A geared joint drive has a middle body between a gear cover and a back cover. Robots use twenty each: 60,000 a year.

Datum: output axis and the gear cover's joint face (z = 0, gears above); x toward the motor.

- Both covers are 40 × 22 mm, x = −11 to 29, with 1.3 mm walls. The back cover joins at z = −15.2. Four 2 mm screws pass at x = −8 and 26, y = ±8.
- Motor: can 17 mm across at (18.5, −0.9), front face at z = −1.2, centred by a 4 mm boss. It gives off 2 W for long periods.
- Output bearing 4 × 7 × 2.5, top at z = 0, loaded with 70 N at stall. Its shaft passes through to z = −4.5 and carries a magnet holder, 7.8 mm across, down to z = −7.4.
- Gear pins: 2 mm at (10.55, −1.48), 1.5 mm at (18.10, 2.53), standing on the motor's face. The gears on them run from z = 0.2.
- Circuit board: upper face at z = −8.8, 1.6 mm locating holes at (8, ±7). Its plugs enter from both long sides at x = 1, through openings 10.8 mm wide.

Heat and gear centres both point to metal, and 60,000 a year to die casting. A380 casts well in thin walls and conducts far better than plastic.

A deck 1.2 mm thick parts the gears from the board. From x = 14.5 to the tail the metal closes round the motor's can, over about two thirds of its circumference. A gap of 0.08 mm or more is left for heat-conducting glue. Elsewhere the walls are 1.3 mm.

Casting alone can't hold the gear centres. The bearing seat, the 4.01 mm seat of the motor's boss and both pin holes are therefore machined, together with the low bosses that the gears run on. All have lead-ins for assembly.

Three posts carry the board and two have pegs that centre it. Both long walls are open for the plugs. Tongues on the deck find the gear cover. Draft is mostly 1°, and the tail stands 0.15 mm back from the covers, so what is left of the gate doesn't stick out.

The part in CadQuery (millimetres):

```python
"""Servo case. The die-cast middle of the case: the deck between the gear room and the room of the board, and a cradle that carries the motor's heat to the outside.
stock: what is left in the seats and on the bosses, to be machined with the pin holes.
Here z = 0 lies 2.2 mm below the gear cover's joint face, which is at z = DECK."""

import math
import cadquery as cq

RIB = 1.1
PLAY = 0.05
SERVO_NOSE, SERVO_TAIL, SERVO_W, SERVO_CORNER = 11, 29, 22, 3
SERVO_SEAM = -13
MOTOR_FACE = 1
DECK = 2.2
CASE_WALL = 1.3
CAST_DRAFT = 1
GATE_ROOM = 0.15
CASE_SCREWS = [(x, y) for x in (SERVO_CORNER - SERVO_NOSE, SERVO_TAIL - SERVO_CORNER) for y in (SERVO_CORNER - SERVO_W / 2, SERVO_W / 2 - SERVO_CORNER)]
CAST_PILLAR_D = 5.2
CAST_HOLE_D = 2.5
MOUNT_SCREWS = CASE_SCREWS[2:]
CRADLE_X, CRADLE_GAP = 14.5, 0.08  # from here on the aluminium lies round the motor's can, with heat-conducting glue between
STAGES = [(0.3, 7, 46), (0.3, 12, 45), (0.3, 11, 46), (0.3, 14, 57)]  # module, pinion, wheel: 420 to 1, all in steel
WHEEL_Z = [(2.4, 3.6), (3.85, 5.65), (5.9, 7.9), (8.15, 11.95)]
END_FLOAT = 0.05
LEAD_IN = 0.3
CENTRES = [m * (small + large) / 2 for m, small, large in STAGES]
MAIN_PIN_ANGLE, MOTOR_ANGLE, SIDE_PIN_ANGLE = -8, 4.5, 28


def polar(distance, angle):
    return cq.Vector(distance * math.cos(math.radians(angle)), distance * math.sin(math.radians(angle)), 0)


MAIN_PIN = polar(CENTRES[3], MAIN_PIN_ANGLE)
MOTOR_AT = MAIN_PIN + polar(CENTRES[0], MOTOR_ANGLE)
SIDE_PIN = MAIN_PIN + polar(CENTRES[1], SIDE_PIN_ANGLE)
MAIN_PIN_SIZE = (2, 13.8)
SIDE_PIN_SIZE = (1.5, 12)
GEAR_PINS = [(MAIN_PIN, MAIN_PIN_SIZE[0]), (SIDE_PIN, SIDE_PIN_SIZE[0])]
GEAR_HUB_RIM = 0.75
DECK_BOSS = WHEEL_Z[0][0] - END_FLOAT
MOTOR_D = 17
MOTOR_SEAT_D = 4.01
KEYHOLE = 1.8
LOWER_BEARING = (4, 7, 2.5)
SERVO_BOARD_Z = -7.4
SERVO_BOARD_T = 0.8
BOARD_PEGS = [(8, 7), (8, -7)]
PEG_D = 1.5
POST_W = 2.6
BOARD_POSTS = [*BOARD_PEGS, (-8, 0)]
SOCKET_X = 1
SOCKET_W = 10.8
METAL_GRIP = 0.01


def peg(points, d, z0, z1, draft=0.0):
    """Rounds along Z, d across at z0, that narrow toward z1 by the draft; a negative draft widens them."""
    height = abs(z1 - z0)
    foot, way = cq.Vector(0, 0, z0), cq.Vector(0, 0, 1 if z1 > z0 else -1)
    if draft:
        body = cq.Solid.makeCone(d / 2, d / 2 - height * math.tan(math.radians(draft)), height, foot, way)
    else:
        body = cq.Solid.makeCylinder(d / 2, height, foot, way)
    return cq.Workplane("XY").pushPoints(points).eachpoint(lambda loc: body.moved(loc))


def outline(oblong, inset=0.0):
    """A rectangle (x0, x1, y0, y1, corner radius) about its own centre, set in by inset."""
    x0, x1, y0, y1, radius = oblong
    sketch = cq.Sketch().rect(x1 - x0 - 2 * inset, y1 - y0 - 2 * inset)
    return sketch.vertices().fillet(radius - inset) if radius else sketch


def prism(oblong, z0, z1, inset=0.0, draft=0.0):
    """The outline drawn from z0 to z1, narrowing that way by the draft."""
    x0, x1, y0, y1, _ = oblong
    lean = abs(z1 - z0) * math.tan(math.radians(draft))
    return (
        cq.Workplane("XY", origin=((x0 + x1) / 2, (y0 + y1) / 2, z0))
        .placeSketch(outline(oblong, inset), outline(oblong, inset + lean).moved(cq.Location(cq.Vector(0, 0, z1 - z0))))
        .loft(ruled=True)
    )


def lead_in(at, d, mouth, inward, size=LEAD_IN, stock=0.0):
    """The chamfer at the mouth of a bore that runs that way along Z. stock: what is still to be faced off the mouth."""
    return peg([at], d + 2 * (size + stock), mouth - inward * stock, mouth + inward * (size + 0.4), 45)


def rib(x0, x1, y0, y1, tip, root):
    """A rib or pocket that widens from tip to root."""
    return prism((x0, x1, y0, y1, 0), tip, root, draft=-0.5)


CASE_OUTLINE = (-SERVO_NOSE, SERVO_TAIL - GATE_ROOM, -SERVO_W / 2, SERVO_W / 2, SERVO_CORNER)
CASE_ROOM = (CASE_WALL - SERVO_NOSE, CRADLE_X, CASE_WALL - SERVO_W / 2, SERVO_W / 2 - CASE_WALL, 1)


def socket_windows():
    """Both long walls are open in front of the bus sockets."""
    window = (SOCKET_X - SOCKET_W / 2, SOCKET_X + SOCKET_W / 2, -SERVO_W, SERVO_W, 0)
    return prism(window, SERVO_BOARD_Z, SERVO_SEAM - 1, draft=-CAST_DRAFT)


def cradle():
    toward = cq.Vector(*MOUNT_SCREWS[0], 0) - MOTOR_AT
    slot = (
        prism((0, toward.Length, -KEYHOLE / 2, KEYHOLE / 2, 0), MOTOR_FACE, SERVO_SEAM, draft=-CAST_DRAFT)
        .rotate((0, 0, 0), (0, 0, 1), math.degrees(math.atan2(toward.y, toward.x)))
        .translate(MOTOR_AT)
    )
    return peg([MOTOR_AT], MOTOR_D + 2 * CRADLE_GAP, MOTOR_FACE, SERVO_SEAM, -CAST_DRAFT).union(slot)


def board_ledge(x, y):
    """Where the board lies on the case: a post that runs out to the nearest wall."""
    half = POST_W / 2
    if y:
        return (x - half, x + half, *sorted((y - math.copysign(half, y), math.copysign(SERVO_W / 2 - 0.6, y))), 0.5)
    return (0.6 - SERVO_NOSE, x + half, -half, half, 0.5)


def spigots(inset, spans, tip, root):
    """Tongues just inside the wall, that find the next piece of the case: along both sides, the nose and the tail."""
    (x0, x1), nose, tail = spans
    near, far = inset + PLAY, inset + PLAY + RIB
    sides = [rib(x0, x1, *sorted((s * (SERVO_W / 2 - near), s * (SERVO_W / 2 - far))), tip, root) for s in (1, -1)]
    return [*sides, rib(near - SERVO_NOSE, far - SERVO_NOSE, *nose, tip, root), rib(SERVO_TAIL - far, SERVO_TAIL - near, *tail, tip, root)]


stock = 0.0

seat, board_top, root = DECK - LOWER_BEARING[2], SERVO_BOARD_Z + SERVO_BOARD_T, MOTOR_FACE + 0.5

# the shell, with the rooms of the board and the motor
case = (
    prism(CASE_OUTLINE, SERVO_SEAM, DECK, draft=CAST_DRAFT)
    .cut(prism(CASE_ROOM, SERVO_SEAM, MOTOR_FACE, draft=CAST_DRAFT))
    .cut(cradle())
    .cut(socket_windows())
    .cut(prism(CASE_ROOM, SERVO_SEAM, SERVO_SEAM + 0.5, -LEAD_IN, 45))
    .cut(lead_in(MOTOR_AT, MOTOR_D + 0.5, SERVO_SEAM, 1))
)

# pillars, board posts and bosses
case = case.union(peg(CASE_SCREWS[:2], CAST_PILLAR_D, SERVO_SEAM, root, -CAST_DRAFT / 2))
for at in BOARD_POSTS:
    case = case.union(prism(board_ledge(*at), board_top, root, draft=-CAST_DRAFT))
case = (
    case.union(peg(BOARD_PEGS, PEG_D, board_top, board_top - 0.4))
    .union(peg(BOARD_PEGS, PEG_D, board_top - 0.4, board_top - 0.7, 40))
    .union(peg([(0, 0)], LOWER_BEARING[1] + 2.6, seat - 1, root, -CAST_DRAFT))
)
for at, d in GEAR_PINS:
    case = case.union(peg([at], d + 2 * GEAR_HUB_RIM, DECK, DECK_BOSS + stock / 2))
for tongue in spigots(CASE_WALL, ((-4, 2), (-4, 4), (-4, 4)), DECK + 1.2, DECK):
    case = case.union(tongue)

# seats of the bearing and the motor
case = (
    case.cut(peg([(0, 0)], LOWER_BEARING[1] - METAL_GRIP - stock, seat, DECK))
    .cut(peg([(0, 0)], LOWER_BEARING[1] - 1.2, seat - 1, seat))
    .cut(lead_in((0, 0), LOWER_BEARING[1], DECK, -1))
    .cut(peg([MOTOR_AT], MOTOR_SEAT_D - stock, MOTOR_FACE, DECK + 1))
    .cut(lead_in(MOTOR_AT, MOTOR_SEAT_D, MOTOR_FACE, 1, 0.2))
)

# pin and screw holes
for at, d in GEAR_PINS:
    case = case.cut(lead_in(at, d, DECK_BOSS, -1, 0.15, stock / 2))
    if not stock:
        case = case.cut(peg([at], d, MOTOR_FACE, DECK_BOSS))
case = case.cut(peg(CASE_SCREWS, CAST_HOLE_D, DECK, SERVO_SEAM, -CAST_DRAFT))

result = case
```
